A camera drone carries its satellite and compass unit on a thin mast. This part joins the two.

- Below: the end of a 4 mm carbon rod, upright. The rod's end is the datum.
- Above: the unit's flat underside, 49 mm across, square to the rod and centred on it. The unit weighs 24 g.
- The unit's flat must lie 1 to 5 mm above the rod's end. Stay within the flat's outline.
- Load: 3 g in a hard landing, or 0.7 N, in any direction.
- The compass must not be disturbed, so nothing magnetic.
- Outdoors, dry, 0 to 35 °C.
- 60 a year.

The load is tiny. What counts is a square, non-magnetic seat, so I turn the part from 6061 aluminium.

A 30 mm disc gives double-sided tape enough area under the unit, and 1.5 mm is thick enough to turn cleanly. Below it, an 8 mm boss takes the rod in a socket 8 mm deep. The bore is 4.1 mm, which leaves 0.05 mm all round for epoxy, and about 100 mm² of rod is bonded. The socket is blind: 2 mm of metal remains above the rod, so it sets the height and keeps glue off the tape face.

Boss, socket and the disc's underside are cut in one grip, with the boss facing out. The disc is then parted off behind its top face. The boss's lower edge has a 0.3 mm chamfer.

The part in FreeCAD (millimetres):

```python
"""Mast dish, upright. z = 0 is the boss's lower face; the rod's end, the brief's datum, lies at z = 8."""

import FreeCAD as App
import Part
from FreeCAD import Vector

LEAD_IN = 0.3
ROD_FIT = 4.1
DISH_D, DISH_T, DISH_BOSS, DISH_H, DISH_SOCKET = 30, 1.5, 8, 10, 8

dish = Part.makeCylinder(DISH_BOSS / 2, DISH_H)
dish = dish.makeChamfer(LEAD_IN, [e for e in dish.Edges if abs(e.CenterOfMass.z) < 1e-6])
dish = dish.fuse(Part.makeCylinder(DISH_D / 2, DISH_T, Vector(0, 0, DISH_H - DISH_T))).removeSplitter()
dish = dish.cut(Part.makeCylinder(ROD_FIT / 2, DISH_SOCKET))

result = dish
Part.show(result)
```
